This cover hides the rear wall of a wheelchair's chassis and carries two tail lamps. Depths are measured rearward from the wall, y from the middle, z from the floor, in millimetres.

- Four standoffs with M4 threads end 35 behind the wall, at y ±183.5, z 408 and y ±166.5, z 344. The lamps' own screws go into them.
- Lamps: 96 by 30 and 11 deep, centred at y ±175, z 376, tops leaning 15 degrees outward, each with one lead. They should sit nearly flush.
- A support leg swings out rearward through the cover. Its face plate is 104 wide, from z 207 to 441, and stowed its back lies 13 behind the wall.
- Wheel arches begin at y ±207 above z 323 and reach 44.5 behind the wall. The cover laps over them.
- The tyres, 473 across and 120 wide with a round tread, turn under the arches. Their middles lie at y ±275, z 236.5, 184 ahead of the wall.
- The sprung seat comes down to z 503 near the wall.
- Rain, kicks and wiping. 100 a year, with little money for tools.

At 100 a year a large shell is cheapest vacuum formed, and ABS forms well and takes kicks. The sheet is 2.4 mm.

The face stands 47.4 mm behind the wall, so its inside passes the arches with 0.5 mm to spare. Only the top folds forward, as a sloping band that ends at z 500, under the seat. The sides are simply routed to their outline and lap over the arches. Below the arches the outline draws in, which leaves 7 mm to the tyres.

The leg gets a recess 31 mm deep. It narrows from 165 to 118 mm, which gives ample draft. A window 108 mm wide in its floor leaves the face plate 2 mm on each side and 3 above.

Each lamp sits in a drafted pocket 10 mm deep. The pocket's floor lies on the standoffs, so the lamp's two screws also hold the cover, and no other fastener shows. An 8 mm hole between them passes the lead. Below z 300 the face tucks in by 6 degrees.

The model, in CadQuery:

```python
"""Rear cover. x points forward, and the wall's rear face lies at x = -184; y points left from the middle, z up from the floor."""

import math
import cadquery as cq

COVER_T, COVER_X, COVER_DEPTH = 2.4, -231.4, 46
COVER_BROW, COVER_CROWN = (479, 453), (503, 494)  # heights of the face's top edge, and of the top band 6 beyond where it is trimmed, each at the middle and at the untrimmed ends
COVER_KNEE_Z, COVER_TUCK, COVER_EDGE = 300, 6, 3.5
COVER_OUTLINE = [(205, 510), (205, 462, 11), (256, 412, 60), (247, 310, 150), (205, 232, 120), (128, 173, 60)]  # y, z, corner radius
RECESS_MOUTH, RECESS_FLOOR, RECESS_X, RECESS_WINDOW, WINDOW_R = (84, 467), (59, 448), -200, (54, 444), 7  # half width, top
LAMP_AT = (175, 376)
LAMP_LEAN = 15
LAMP_PITCH = 66
LAMP_W = 30
LAMP_SINK = 10
SIDES = (-1, 1)  # right, left


def both(half):
    """An outline from its half on the positive side."""
    return [*half, *((-p[0], *p[1:]) for p in reversed(half))]


def outline(points):
    """A sketch from counterclockwise corners (x, y) or (x, y, corner radius)."""
    corners = [p[:2] for p in points]
    s = cq.Sketch().polygon([*corners, corners[0]])
    for p in points:
        if len(p) > 2:
            s = s.reset().vertices(cq.selectors.NearestToPointSelector((p[0], p[1], 0))).fillet(p[2])
    return s.reset()


def lofted(wires):
    """A solid with straight sides between two wires."""
    return cq.Workplane(obj=cq.Solid.makeLoft(wires, True))


def lamp_place(side, x):
    """z points forward, y up along the lamp."""
    return cq.Workplane("YZ", origin=(x, side * LAMP_AT[0], LAMP_AT[1])).transformed(rotate=(0, 0, -side * LAMP_LEAN))


def body_section(x, middle, ends, wide):
    return (
        cq.Workplane("YZ", origin=(x, 0, 0))
        .moveTo(-wide, ends)
        .threePointArc((0, middle), (wide, ends))
        .lineTo(wide, 440 - wide)
        .lineTo(-wide, 440 - wide)
        .close()
        .val()
    )


def recess_section(x, half, top, r):
    return (
        cq.Workplane("YZ", origin=(x, 0, 0))
        .moveTo(-half, 100)
        .lineTo(half, 100)
        .lineTo(half, top - r)
        .tangentArcPoint((half - r, top), relative=False)
        .lineTo(r - half, top)
        .tangentArcPoint((-half, top - r), relative=False)
        .close()
        .val()
    )


def cover_body(wall=0):
    """The rear cover before it is trimmed, as a solid: face, top band, tucked-in foot, the leg's recess and two lamp pockets."""
    face, end = COVER_X + wall, COVER_X + COVER_DEPTH + 6
    body = lofted([
        body_section(x, middle - 1.15 * wall, ends - 1.15 * wall, wide)
        for x, (middle, ends), wide in ((COVER_X, COVER_BROW, 280), (end, COVER_CROWN, 290))
    ])
    if wall:
        body = body.cut(cq.Workplane("YZ", origin=(COVER_X - 1, 0, 0)).rect(700, 1400).extrude(wall + 1))

    # tucked-in foot
    tuck = math.tan(math.radians(COVER_TUCK))
    foot = (
        cq.Workplane("XZ")
        .polyline([
            (face - 50 * tuck, COVER_KNEE_Z + 50),
            (face - 50, COVER_KNEE_Z + 50),
            (face - 50, COVER_KNEE_Z - 200),
            (face + 200 * tuck, COVER_KNEE_Z - 200),
        ])
        .close()
        .extrude(300, both=True)
    )
    body = body.cut(foot)
    body = body.faces("<X").edges(">Z").fillet(12 - wall)

    # the leg's recess, rounded at its mouth
    body = body.cut(lofted([
        recess_section(x, half + grow, top + grow, r + grow)
        for x, (half, top), r, grow in (
            (COVER_X - 2, RECESS_MOUTH, 46, 1.2 * wall),
            (RECESS_X + wall, RECESS_FLOOR, 14, 0.55 * wall),
        )
    ]))
    mouth = cq.selectors.BoxSelector((face - 1, -95, 140), (face + 20, 95, 480), boundingbox=True)
    body = body.edges(mouth).fillet(COVER_EDGE + 2 - wall)

    # lamp pockets, rounded at their mouths
    for s in SIDES:
        body = body.cut(lofted([
            lamp_place(s, x).slot2D(LAMP_PITCH + LAMP_W + 2 * grow, LAMP_W + 2 * grow, 90).val()
            for x, grow in ((COVER_X - 1, 4.5 + 1.05 * wall), (face + LAMP_SINK, 1 + 0.75 * wall))
        ]))
        y, z = s * LAMP_AT[0], LAMP_AT[1]
        mouth = cq.selectors.BoxSelector((face - 0.5, y - 60, z - 70), (face + 0.5, y + 60, z + 70), boundingbox=True)
        body = body.edges(mouth).fillet(COVER_EDGE - wall)
    return body


def cover_outline():
    half = [*COVER_OUTLINE, (RECESS_WINDOW[0], COVER_OUTLINE[-1][1]), (*RECESS_WINDOW, WINDOW_R)]
    return outline(both(half)[::-1])


trim = cq.Workplane("YZ", origin=(COVER_X + COVER_DEPTH, 0, 0)).placeSketch(cover_outline()).extrude(-COVER_DEPTH - 5)
result = cover_body().cut(cover_body(COVER_T)).intersect(trim)

# the lamps' screws and leads
for s in SIDES:
    holes = (
        lamp_place(s, COVER_X + LAMP_SINK)
        .pushPoints([(0, -LAMP_PITCH / 2), (0, LAMP_PITCH / 2)])
        .circle(4.5 / 2)
        .moveTo(0, 0)
        .circle(8 / 2)
        .extrude(4)
    )
    result = result.cut(holes)
```
